Two 6204 ball bearings (20 x 47 x 14 mm) carry a robot's wheel axle, and this part keeps their inner rings apart while a nut clamps the whole stack with up to 5 kN. The facing sides of the rings are 18 mm apart, the shaft between them measures 20.01 mm, and the inner rings' shoulders are 28.6 mm across; anything wider would rub on the parts that stand still. It turns with the axle at 100 rpm inside a sealed, greased housing. The yearly need is 200.

This is a plain sleeve under compression, and its length matters most: 18 mm, with both ends faced square so that the rings aren't tilted. I turn it from C45 tube in two chuckings.

The bore is 20.2 mm, so it slides over the shaft with about 0.2 mm of play and leaves the centring to the bearings. The outside is 27 mm, which stays 0.8 mm a side inside the rings' shoulders.

The 0.3 mm chamfers leave end faces from 20.8 to 26.4 mm in diameter, about 207 mm². The clamp load gives 5,000 / 207 = 24 MPa there, which C45 takes without hardening. A thin zinc coat protects it in storage.

CAD program (CadQuery, mm):

```python
"""Axle spacer."""

import cadquery as cq

AXLE_BEARING = (20, 47, 14)
AXLE_BEARINGS_AT = (64, 96)


def sleeve(bore, d, length, edge=0.3):
    return (
        cq.Workplane("XY")
        .circle(d / 2)
        .circle(bore / 2)
        .extrude(length)
        .faces("<Z or >Z")
        .edges()
        .chamfer(edge)
    )


bearing = AXLE_BEARING
places = AXLE_BEARINGS_AT

tube = sleeve(bearing[0] + 0.2, bearing[0] + 7, places[1] - places[0] - bearing[2])

result = tube
```
